Between the middle and inner members of a server slide, 2.5 mm balls run in two rows, and this part spaces them and keeps them in place when the inner member is taken out. From the middle member's front end (x) and the inboard face of its web's raised rib (y inboard), the rows are at y 1.21, z ±13.66. The rib is flat to z ±7.7, then drops 1.3 mm. Rivet heads pass 0.7 mm above the rib. The inner member travels 260 mm. Fully out, it covers the rows back to x 236.9, and 157 N acts 29.5 mm ahead of x 0. A catch at x 29, 5.5 mm wide at z 2.4, must hold the part at the mouth. A lever lying on the rib's face, from x 317 rearward and within z ±11.2, stands in its way when the slide is home. Indoors; 100,000 a year.

Only 0.7 mm is free between rib and rivet heads, so the cage is folded from 0.3 mm galvanised strip in a progressive die. It runs 0.18 mm above the rib, with 0.22 mm left under the heads, and steps down 1.3 mm beside the rib.

The load lies ahead of the balls, so they need a long base. The cage moves half as far as the inner member; at 202 mm long, its last ball is still 2.7 mm inside the covered length when fully out. Five balls sit at each end of each row, 194 mm apart over all. The groups' middles are 174 mm apart, and the load acts 80 mm ahead of the front one. That group then carries 157 × (1 + 80/174) = 229 N, or 46 N a ball on average.

The pockets are 2.3 mm, smaller than the balls, and lie on their inner side, so the balls can't fall inward when the inner member is gone. A window behind a 3 mm front bar takes the catch. The rear of the web is cut away over 52 mm to clear the lever. The cut reaches z ±10.9; the lever's edge, at 11.2, passes 0.8 mm above the lower strips left beside it.

The model, in FreeCAD:

```python
"""Inner cage. Its pockets are smaller than the balls and lie inside them, so the balls stay when the inner member is out.

The model's x starts at the cage's middle, and its y 4.4 mm outboard of the rib's inboard face.
FINGER_X, PAWL_X and the other places along the slide count from 39 mm ahead of the middle member's front end.
"""

from math import copysign, cos, radians, sin
import FreeCAD as App
import Part
from FreeCAD import Vector

SHEET = 1.2
FOIL = 0.3
JOGGLE_ANGLE = 35


def joggle(rise, t, r=None, angle=JOGGLE_ANGLE):
    """The legs that step a sheet to the left by rise, and how far they run."""
    r, a = r or t, radians(angle)
    slope = (abs(rise) - (2 * r + t) * (1 - cos(a))) / sin(a)
    turn = copysign(angle, rise)
    return [(turn, r), slope, (-turn, r)], (2 * r + t) * sin(a) + slope * cos(a)


def turned(u, v, angle):
    a = radians(angle)
    return u * cos(a) - v * sin(a), u * sin(a) + v * cos(a)


SLIDE_HEIGHT, SLIDE_THICK = 38.8, 10
BALL = 2.5
WRAP = 30
RACE = BALL / 2 + 0.03
INNER_BEND = 1.3
WEB_GAP = 0.7
HOLLOW = 1.3
SIN, COS = sin(radians(WRAP)), cos(radians(WRAP))
MIDDLE_FACE = 2 * SHEET + WEB_GAP
DECK = MIDDLE_FACE + HOLLOW  # the rib's inboard face
INNER_BALL_Y = SLIDE_THICK - (SHEET + INNER_BEND) * (1 + SIN) - RACE * SIN
OUTER_BALL_Z = SLIDE_HEIGHT / 2 - SHEET - RACE
INNER_BALL_Z = OUTER_BALL_Z - (2 * RACE + SHEET) * COS
STROKE = 260  # of each of the two moving members
BLOCK_X = 55
BLOCK_Z = -5
BLOCK_LENGTH = 16
SLANT = 0.2
LOCK_SPAN = 35
LOCK_Z = 2.4
LOCK_FOOT = -7.3
LOCK_NOSE = 26


def block_end(z):
    """Half the length, at z, of the middle member's block, which the inner member's two lock pawls drop before and behind."""
    return BLOCK_LENGTH / 2 + SLANT * (BLOCK_Z - z)


LOCK_GAP = LOCK_SPAN - LOCK_NOSE  # half the room between the lock pawls' noses
LOCK_X = BLOCK_X + STROKE + block_end(LOCK_FOOT) - LOCK_GAP
FINGER_X = 68
FINGER_REAR = 73.5
FINGER_WIDTH = 5.5

INNER_CAGE_LENGTH = 202
BALL_END = 4
BALL_PITCH = 5
INNER_GROUP = 5
INNER_CAGE_Y = DECK + 0.33
CAGE_FLAT = 8.55
INNER_POCKET = BALL - 0.2
POCKET_SET_BACK = 0.67
POCKET_LEAN = 10
CAGE_RIM = 0.6  # past the balls' middle, so that the cut edges lie sunk between the members' lips
CAGE_BAR, CAGE_PARKED = 3, FINGER_X - 3.5  # the bar before the window for the catch (the finger), and the cage's front while the catch has it


def ball_xs(length, group):
    """A group of balls at each end of a cage."""
    return [side * (length / 2 - BALL_END - BALL_PITCH * i) for side in (-1, 1) for i in range(group)]


INNER_BALL_XS = ball_xs(INNER_CAGE_LENGTH, INNER_GROUP)
CAGE_STEP, CAGE_RUN = joggle(-HOLLOW, FOIL)
POCKET_RISE = (INNER_BALL_Y - (INNER_CAGE_Y - HOLLOW + 1.5 * FOIL) - (POCKET_SET_BACK + 1.5 * FOIL) * sin(radians(POCKET_LEAN))) / cos(radians(POCKET_LEAN))
CAGE_CORNER = INNER_BALL_Z - turned(POCKET_SET_BACK + 1.5 * FOIL, POCKET_RISE, POCKET_LEAN)[0]
INNER_CAGE_LEGS = [CAGE_FLAT, *CAGE_STEP, CAGE_CORNER - CAGE_FLAT - CAGE_RUN, (90 + POCKET_LEAN, FOIL), POCKET_RISE + CAGE_RIM]
INNER_CAGE_X = CAGE_PARKED + (LOCK_X + LOCK_SPAN - FINGER_X + INNER_CAGE_LENGTH) / 2  # the cage's middle when the slide is home: it rolls from where the inner member's rear lock rivet presses the catch down
PAWL_X = 390
PAWL_HEEL = -34
INNER_CAGE_NOTCH = (PAWL_X + PAWL_HEEL - 1 - INNER_CAGE_X, INNER_CAGE_LENGTH, 0, 2 * (CAGE_FLAT + CAGE_RUN + 0.2), 1)
FINGER_WINDOW = (CAGE_BAR - INNER_CAGE_LENGTH / 2, FINGER_REAR + 2 - CAGE_PARKED - INNER_CAGE_LENGTH / 2, LOCK_Z, FINGER_WIDTH + 1.5)
THROUGH = 30


def strip(place, start, legs, t):
    """The section of a bent sheet, from the legs of its middle line."""
    (x, y), heading = start, 0
    stations = [(x, y, heading)]  # the start, then the middle and the end of each leg
    for leg in legs:
        if isinstance(leg, tuple):
            turn, r = leg[0], copysign(leg[1] + t / 2, leg[0])
            dx, dy = turned(0, r, heading)
            cx, cy = x + dx, y + dy
            for a in (heading + turn / 2, heading + turn):
                dx, dy = turned(0, -r, a)
                stations.append((cx + dx, cy + dy, a))
        else:
            dx, dy = turned(leg, 0, heading)
            stations += [(x + dx / 2, y + dy / 2, heading), (x + dx, y + dy, heading)]
        x, y, heading = stations[-1]

    def face(offset):
        shifts = [turned(0, offset, a) for _, _, a in stations]
        return [Vector(place, v + dv, u + du) for (u, v, _), (du, dv) in zip(stations, shifts)]

    right, left = face(-t / 2), face(t / 2)
    edges = []
    for points, bends in ((right, legs), (left[::-1], legs[::-1])):
        for i, leg in enumerate(bends):
            begin, middle, end = points[2 * i:2 * i + 3]
            curve = Part.Arc(begin, middle, end) if isinstance(leg, tuple) else Part.LineSegment(begin, end)
            edges.append(curve.toShape())
        if points is right:
            edges.append(Part.LineSegment(right[-1], left[-1]).toShape())
    edges.append(Part.LineSegment(left[0], right[0]).toShape())
    return Part.Face(Part.Wire(edges))


def profile(front, rear, y, legs, t):
    """A length of a symmetric section; the legs run outward from the middle of its web."""
    half = strip(rear, (0, y), legs, t).extrude(Vector(front - rear, 0, 0))
    return half.fuse(half.mirror(Vector(0, 0, 0), Vector(0, 0, 1))).removeSplitter()


def window(front, rear, z, height, r=0.5):
    """The punch for a window with round corners, seen from the side."""
    punch = Part.makeBox(rear - front, 2 * THROUGH, height, Vector(front, -THROUGH, z - height / 2))
    corners = [e for e in punch.Edges if abs(e.tangentAt(e.FirstParameter).y) > 0.99]
    return punch.makeFillet(r, corners)


cage = profile(-INNER_CAGE_LENGTH / 2, INNER_CAGE_LENGTH / 2, INNER_CAGE_Y, INNER_CAGE_LEGS, FOIL)
for side in (-1, 1):
    pocket = Part.makeCylinder(INNER_POCKET / 2, BALL, Vector(0, 0, -BALL / 2))
    pocket = pocket.rotated(Vector(0, 0, 0), Vector(1, 0, 0), -side * POCKET_LEAN)
    for x in INNER_BALL_XS:
        cage = cage.cut(pocket.translated(Vector(x, INNER_BALL_Y, side * INNER_BALL_Z)))
cage = cage.cut(window(*INNER_CAGE_NOTCH)).cut(window(*FINGER_WINDOW))

result = cage.removeSplitter()
Part.show(result)
```
